A hot shoe seals film to the front edge of a carrier tape. This part holds the shoe and slides on the swinging head arm, to trim the seal's position across the tape. Datum: a along the tape from the arm's pivot, h up from it, v outward from the tape's edge.

- The shoe's back covers a 50 to 114, h 14 to 50, at v 17.5. A 3 mm mica pad lies against it. The shoe reaches 200 °C; the carrier is estimated at 90 °C, still to be tested.
- The arm's inner face is at v 34. The carrier must be able to move 3.5 mm outward.
- Two 8 mm guide pins with 6 mm spigots, 9.5 mm long, run outward into the arm at a 76 and 104, h 36.
- An M4 trim screw in the arm moves the carrier, at a 82, h 18.
- A mica guard plate lies over the shoe, its underside at h 53.
- The blade presses with 40 N at v -3.75.
- 150 a year.

Pad and arm leave 34 - 20.5 = 13.5 mm, and the trim takes 3.5 mm of it, so the carrier can be 10 mm thick. I mill it from 6061-T6 as a plain block, 64 x 10 x 41 mm, and anodise it.

The guide pins are pressed into 6 mm holes. The blade's 40 N acts 34.25 mm from the carrier's outer face and makes 1,370 N mm. Even if one pin took it all, the peak pressure over its 9.5 mm of grip would be 6 x 1,370 / (6 x 9.5²) = 15 MPa, which is low for this alloy even when warm.

Two M4 screws hold the shoe through the pad. They sit on a diagonal, 28 mm apart along the tape and 26 mm in height, so two are enough to stop it from tilting either way. Their heads and spring washers take 5.2 mm and lie in counterbores 5.7 mm deep; otherwise they would meet the arm at full trim.

The trim screw turns in a thread cut in the carrier itself. The top edge stands 3 mm above the shoe and has two M3 threads for the guard plate.

The part in FreeCAD (millimetres):

```python
"""Front shoe carrier."""

import FreeCAD as App
import Part
from FreeCAD import Vector

DOWN = Vector(0, 0, -1)
FRONT = -1  # the track's front side, as the sign of y
PITCH = {2.5: 0.45, 3: 0.5, 4: 0.7, 5: 0.8, 6: 1, 8: 1.25, 10: 1.5}
TAP_DRILL = {2.5: 2.05, 3: 2.5, 4: 3.3, 5: 4.2, 6: 5, 8: 6.8, 10: 8.5}
CLEAR = {2.5: 2.9, 3: 3.4, 4: 4.5, 5: 5.5, 6: 6.6}
CAP_HEAD = {2.5: 4.5, 3: 5.5, 4: 7, 5: 8.5, 6: 10}
GUIDE_PINS = [(76, 36), (104, 36)]
GUIDE_SPIGOT_D = 6
TRIM_SCREW = (82, 18)
SHOE_A = 82
SHOE_L = 64
SHOE_V = (-3, 17.5)
SHOE_SCREWS, SHOE_SCREW_SUNK = [(68, 45), (96, 19)], 5.7
PAD_T, CARRIER_T, CARRIER_H = 3, 10, (12, 53)
CARRIER_V = (SHOE_V[1] + PAD_T, SHOE_V[1] + PAD_T + CARRIER_T)
GUARD_A = 74
GUARD_PITCH = 30
GUARD_SCREW_V = sum(CARRIER_V) / 2


def span(x, y, z):
    """A block between pairs of coordinates."""
    low, high = zip(*map(sorted, (x, y, z)))
    return Part.makeBox(*(b - a for a, b in zip(low, high)), Vector(*low))


def about(middle, size):
    return middle - size / 2, middle + size / 2


def drill(shape, places, way, d, depth):
    for p in places:
        shape = shape.cut(Part.makeCylinder(d / 2, depth, p, way))
    return shape


def cone(shape, places, way, d, depth, start=0):
    for p in places:
        shape = shape.cut(Part.makeCone(d / 2, 0, depth, p + way * start, way))
    return shape


def tap(shape, places, way, m, depth):
    """Blind threads; the core hole runs on 2.5 pitches and ends in the drill's point."""
    core, deep = TAP_DRILL[m], depth + 2.5 * PITCH[m]
    shape = drill(shape, places, way, m, depth)
    shape = drill(shape, places, way, core, deep)
    return cone(shape, places, way, core, 0.3 * core, deep)


def on_head(places, y):
    return [Vector(a, y, h) for a, h in places]


s = FRONT

outer, way = s * CARRIER_V[1], Vector(0, -s, 0)
carrier = span(about(SHOE_A, SHOE_L), [s * v for v in CARRIER_V], CARRIER_H)
carrier = drill(carrier, on_head(GUIDE_PINS, outer), way, GUIDE_SPIGOT_D, CARRIER_T)
carrier = drill(carrier, on_head([TRIM_SCREW], outer), way, 4, CARRIER_T)
carrier = drill(carrier, on_head(SHOE_SCREWS, outer), way, CLEAR[4], CARRIER_T)
carrier = drill(carrier, on_head(SHOE_SCREWS, outer), way, CAP_HEAD[4] + 1, SHOE_SCREW_SUNK)
guard_screws = [Vector(a, s * GUARD_SCREW_V, CARRIER_H[1]) for a in about(GUARD_A, GUARD_PITCH)]
carrier = tap(carrier, guard_screws, DOWN, 3, 6)

result = carrier.removeSplitter()
Part.show(result)
```
